Glue can run down the spindle of a bench dispenser through a 13 mm hole in the lid, and must be kept out of the bearings below at any speed from standstill to 200 rpm. Take the top of the bearing housing, on the spindle's axis, as zero: the housing is 40 mm across and open at the top, and the spindle passing through is 7.99 mm. The lid's underside is 6.6 mm up, rising to 11.1 mm within a 20 mm circle round the hole, and a motor stands 48 mm from the axis. The part turns with the spindle; 200 a year.

At 200 rpm the rim of a 47 mm disc sees ω²r = 20.9² × 0.0235 = 10 m/s², about one g. Spinning alone won't throw off thick glue, so the shape must also shed it when standing still.

The part is therefore a hood. Its top slopes down to the rim, and a skirt hangs 6 mm below the housing's top, with 1.5 mm of gap all round. Glue drips off outside the housing.

It is turned from acetal bar, which resists glue and can be pressed straight on the shaft. The bore is 7.9 mm, 0.09 under the spindle, with a lead-in below. An 8 mm high hub gives the press fit length and reaches up into the raised part of the lid. Hood and bore are turned in one chucking, so that the skirt runs true in its gap.

CAD program (OpenSCAD, mm):

```openscad
// Flinger. z = 0 is the underside of the hood's top, 1.5 mm above the bearing housing's top; z points up the spindle.

$fn = 96;
eps = 0.01;

lead_in = 0.5;

// a hood that sheds glue outside the housing
flinger_d = 47;
flinger_wall = 2;
flinger_bore = 7.9;
flinger_hub = [12, 8];  // diameter, top
flinger_skirt = 7.5;
flinger_rise = 2.5;

// A solid of revolution about z through [diameter, z].
module turned(profile) {
    rotate_extrude()
        polygon([for (p = profile) [p[0] / 2, p[1]]]);
}

module disc(d, z0, z1) {
    translate([0, 0, z0])
        cylinder(d = d, h = z1 - z0);
}

// Widens a bore of diameter d towards its lower end at z = 0.
module lead_in(d, size = lead_in) {
    translate([0, 0, -eps])
        cylinder(r1 = d / 2 + size + eps, r2 = d / 2 - eps, h = size + 2 * eps);
}

flinger_top = [
    [flinger_hub[0], flinger_hub[1]],
    [flinger_hub[0], flinger_wall + flinger_rise],
    [flinger_d, flinger_wall]
];

module flinger() {
    difference() {
        turned(concat(
            [[0, -flinger_skirt], [0, flinger_hub[1]]],
            flinger_top,
            [[flinger_d, -flinger_skirt]]
        ));
        disc(flinger_d - 2 * flinger_wall, -flinger_skirt - eps, 0);
        disc(flinger_bore, -eps, flinger_hub[1] + eps);
        lead_in(flinger_bore);
    }
}

flinger();
```
